One M20 bolt, drawn to 180 N m, clamps this part against the end of a shaft in three kinds of place on a heavy cart, and one design should serve them all. On a reducer it bears on a hollow shaft of 60 mm bore and 85 outside, inside a 104 mm opening. On a pivot it bears on a bearing ring of 70 mm bore and 78 outside, inside a 97 mm opening. On a 60 mm swing pin it must overlap the fork plate round the pin, which it clears by 0.5 mm. All sizes are concentric with the bolt. It turns with its shaft, indoors. Yearly need: 200.

The tightest opening is 97 mm and the largest ring to cover is 85 mm across. An outside diameter of 84 mm leaves 6.5 mm all round in the first and still covers nearly all of the second. It also overlaps the fork plate by 12 mm all round.

The bolt sets the thickness. At 180 N m an M20 pulls about 45 kN, with a friction factor of 0.2. The bearing ring is the worst support, as it lies furthest out. Half the pull, on a lever of about 15.5 mm, bends the section across the bore: 22.5 kN × 15.5/(62 × 16²/6) = 132 MPa. Half the thickness would see four times that, more than C45 stands.

The part is a plain disc with a 22 mm bore, turned from bar. Both faces are chamfered, so it fits either way round.

The part in build123d (millimetres):

```python
"""Retainer."""

from build123d import *

RETAINER_D, RETAINER_T = 84, 16  # its M20 is drawn to 180 N m


def outline(corners, plane=Plane.XY):
    """A sketch through corners (u, v); a third number chamfers that corner, or rounds it if it is negative."""
    with BuildSketch(plane) as shape:
        Polygon(*[c[:2] for c in corners], align=None)
        for u, v, size in (c for c in corners if len(c) == 3):
            corner = shape.vertices().sort_by_distance((u, v, 0))[0]
            if size > 0:
                chamfer(corner, size)
            else:
                fillet(corner, -size)
    return shape.sketch


def spin(corners, mode=Mode.ADD):
    """Revolves a half section (r, z) about z, in the open part."""
    revolve(outline(corners, Plane.XZ), Axis.Z, mode=mode)


RETAINER = [(11, 0, 0.5), (RETAINER_D / 2, 0, 0.5), (RETAINER_D / 2, RETAINER_T, 1), (11, RETAINER_T, 0.5)]
corners = RETAINER

with BuildPart() as piece:
    spin(corners)

result = piece.part
```
